Seal the rear cover of a servo motor against dust and splashed water (IP64), at up to 90 °C.

The datum is the motor's axis. The housing's rear face is flat round an opening made of three overlapping shapes: a 47 circle, a 27 wide by 52.4 high rectangle and a 52.4 wide by 19 high one, corners R2.2. The cover is 57.1 square, with flats 34 wide and corners hollowed to R5.2 about (±22.25, ±22.25); nothing may show beyond it. Its 46.3 locating lip drops into the opening.

Four M3 screws at (±24.5, ±13.5) hold the cover. They are tightened to 0.3 Nm, about 500 N each, and the cover bows slightly between them. Fitters open it now and then. 5,000 a year.

The faces are flat but the land is narrow and irregular: between the opening and the cover's edge it is only 2.3 wide at the sides. An O-ring groove would not fit there with walls on both sides, so a flat gasket follows the land instead.

I cut it from nitrile sheet with a steel-rule die. Nitrile stands 90 °C and splashed water, and it springs back when the cover is opened.

The sheet is 1 mm thick and is squeezed to about 0.8. That 0.2 of travel keeps it pressed where the cover bows away between screws.

The outside follows the cover, set in by 0.6 all round, and the inside follows the opening, so no rubber hangs into the lip's way. Cut flush with the cover, the gasket would show: rubber keeps its volume, so at 0.8 thick the 2.3 strip at the sides would spread to 2.9 and bulge 0.3 past the cover, and the 3.5 strips beside the hollowed corners would bulge 0.4. Set in, these strips are 1.7 and 2.9 wide and bulge 0.2 and 0.4, which stays inside the cover's edge. That leaves 1.2 of rubber outside the holes. The four holes are 3.4, which clears the M3 screws and lets them hold the gasket in place during fitting. At least 2.3 of rubber lies between each hole and the opening.

The model, in build123d:

```python
"""Cover gasket."""

from math import radians, tan
from build123d import *

FRAME = 58
FLAT = 35                       # width of the four flat sides
FLUTE_R = 4.75                  # hollows in the corners, for the heads of the screws that mount the motor
EDGE_R = 1
DRAFT, CORE_DRAFT = 1, 2.5      # die-cast faces, outside and inside
QUADRANTS = ((1, 1), (-1, 1), (-1, -1), (1, -1))
M3_CLEAR = 3.4
HOUSING_L = 26
ROOM_D = 47
ROOM_REACH = 52.4
ROOM_UPRIGHT = 27
ROOM_ACROSS = 19
ROOM_R = 2.2
COVER_GASKET_T = 1
GASKET_SET_IN = 0.6             # from the cover's edge: room for the rubber to spread when it is squeezed
COVER_POINTS = [(x * 24.5, y * 13.5) for x, y in QUADRANTS]


def lean(depth, angle=CORE_DRAFT):
    return depth * tan(radians(angle))


def outline(corners):
    """A sketch through (x, y, corner radius) points."""
    with BuildSketch() as shape:
        with BuildLine():
            Polyline(*[c[:2] for c in corners], close=True)
        make_face()
        for radius in {c[2] for c in corners} - {0}:
            fillet([v for v in shape.vertices() if any(c[2] == radius and abs(v.X - c[0]) + abs(v.Y - c[1]) < 1e-6 for c in corners)], radius)
    return shape.sketch


def fluted_corners(inset=0):
    """The frame's outline: a square with four fluted corners."""
    a, b = FRAME / 2 - inset, FLAT / 2 - inset
    corners = [(a, b, EDGE_R), (b, b, FLUTE_R + inset), (b, a, EDGE_R)]
    for _ in range(9):
        x, y, r = corners[-3]
        corners.append((-y, x, r))
    return corners


def room_outline():
    with BuildSketch() as room:
        Circle(ROOM_D / 2)
        Rectangle(ROOM_UPRIGHT, ROOM_REACH)
        Rectangle(ROOM_REACH, ROOM_ACROSS)
        fillet(room.vertices(), ROOM_R)
    return room.sketch


COVER_INSET = lean(HOUSING_L, DRAFT)   # flush with the drafted housing


def cover_gasket_outline():
    with BuildSketch() as gasket:
        add(outline(fluted_corners(COVER_INSET + GASKET_SET_IN)))
        add(room_outline(), mode=Mode.SUBTRACT)
        with Locations(*COVER_POINTS):
            Circle(M3_CLEAR / 2, mode=Mode.SUBTRACT)
    return gasket.sketch


with BuildPart() as gasket:
    extrude(cover_gasket_outline(), amount=COVER_GASKET_T)

result = gasket.part
```
